At a robot's elbow, a sleeve fills the space round the shaft between two bearings. Distances are along the shaft from the arm's middle. The taper bearing's inner ring ends at 100 mm, and the next bearing's ring, 50 mm in bore and 59 mm across its shoulder, begins at 215. The shaft is 70 mm up to 190 and 50 mm beyond. A seal with an 80 mm lip runs from 100 to 107, and a fork ear with an 80 mm bore lies from 112 to 170. From 208 on, a link leaves only a 70 mm opening. An end screw clamps the stack with about 35 kN, and the ear takes up to about 25 kN sideways. Forty a year; it slides in after the shaft.

The sleeve does three jobs: it passes clamping force from ring to ring, fills the ear's bore round the thinner shaft, and gives the seal a surface. All are round and coaxial, so it is turned from C45 in one piece.

Outside it is 79.94 mm, which slides through the 80 mm ear by hand. At 203 mm it steps down to 60, so it enters the link's 70 mm opening and meets the ring's shoulder.

Inside it is 70.06 mm up to 192 and 50.5 beyond. The inner step thus stays 2 mm clear of the shaft's own shoulder; if the two touched, the screw would clamp the shaft and leave the taper bearing loose.

The smallest area is the chamfered end face, 676 mm², where 35 kN gives 52 MPa. In the ear, 25 kN on 80 × 58 mm is 5.4 MPa. Neither calls for hardening.

The part in build123d (millimetres):

```python
"""Elbow sleeve."""

import math
from build123d import *

SLIP = 0.06
LINK_Z = 235
LARGE_BEARING = (50, 80, 40)
TAPER_BEARING = (70, 110, 25)
SEAL_W = 7
PIN_D = 60
UPPER_HUB = 107
ADD = Mode.ADD
CUT = Mode.SUBTRACT
ORIGIN = [(0, 0)]


def wrap(*circles):
    """A face whose outline runs anticlockwise from circle to circle (x, y, r); a negative r is a hollow."""
    spans = []
    for (ax, ay, ar), (bx, by, br) in zip(circles, circles[1:] + circles[:1]):
        heading = math.atan2(by - ay, bx - ax) + math.asin((ar - br) / math.hypot(bx - ax, by - ay))
        out = Vector(math.sin(heading), -math.cos(heading))
        spans.append((Vector(ax, ay) + out * ar, Vector(bx, by) + out * br))
    edges = []
    for (a, b), (c, _) in zip(spans, spans[1:] + spans[:1]):
        edges.append(Edge.make_line(a, b))
        if (c - b).length > 1e-6:
            edges.append(Edge.make_tangent_arc(b, b - a, c))
    return Face(Wire(edges))


def outline(*points):
    """A face through corners (x, y), or (x, y, r) where the corner is rounded."""
    if sum(a[0] * b[1] - b[0] * a[1] for a, b in zip(points, points[1:] + points[:1])) < 0:
        points = points[::-1]
    circles = []
    for before, here, after in zip(points[-1:] + points[:-1], points, points[1:] + points[:1]):
        corner, radius = Vector(*here[:2]), here[2] if len(here) > 2 else 0
        back, on = (Vector(*before[:2]) - corner).normalized(), (Vector(*after[:2]) - corner).normalized()
        centre = corner + (back + on) * (radius / abs(on.cross(back).Z)) if radius else corner
        circles.append((centre.X, centre.Y, math.copysign(radius, on.cross(back).Z)))
    return wrap(*circles)


def boss(d, z0, z1, at=ORIGIN, on=Plane.XY, mode=ADD):
    with Locations(*[on.location * Pos(x, y, (z0 + z1) / 2) for x, y in at]):
        Cylinder(d / 2, abs(z1 - z0), mode=mode)


def bore(d, z0, z1, at=ORIGIN, on=Plane.XY):
    boss(d, z0, z1, at, on, CUT)


def turned(*profile, at=ORIGIN, on=Plane.XY, mode=ADD):
    """Revolves a profile of (r, z) about Z."""
    with BuildPart() as feature:
        revolve(Plane.XZ * outline(*profile), Axis.Z)
    with Locations(*[on.location * Pos(x, y) for x, y in at]):
        add(feature.part, mode=mode)


def seat(d, z, depth, at=ORIGIN, on=Plane.XY, lead=0.8):
    """A bored seat from the face at z, with its lead-in; the depth's sign is its way."""
    way = math.copysign(1, depth)
    turned((0, z), (d / 2 + lead, z), (d / 2, z + way * lead), (d / 2, z + depth), (0, z + depth), at=at, on=on, mode=CUT)


def shaft(z, *steps, lead=0.8):
    """A stepped shaft from z through (diameter, end) steps, with a lead-in on every outer corner."""
    profile, radii = [(0, z)], [0, *[d / 2 for d, _ in steps], 0]
    for k, (d, end) in enumerate(steps):
        r = d / 2
        profile += [(r - lead, z), (r, z + lead)] if lead and radii[k] < r - lead else [(r, z)]
        profile += [(r, end - lead), (r - lead, end)] if lead and radii[k + 2] < r - lead else [(r, end)]
        z = end
    turned(*profile, (0, z))


start, end = UPPER_HUB - SEAL_W, LINK_Z - LARGE_BEARING[2] / 2
with BuildPart() as part:
    shaft(start, (80 - SLIP, end - 12), (PIN_D, end))
    seat(TAPER_BEARING[0] + SLIP, start, 192 - start)
    bore(LARGE_BEARING[0] + 0.5, 192, end)

result = part.part
```
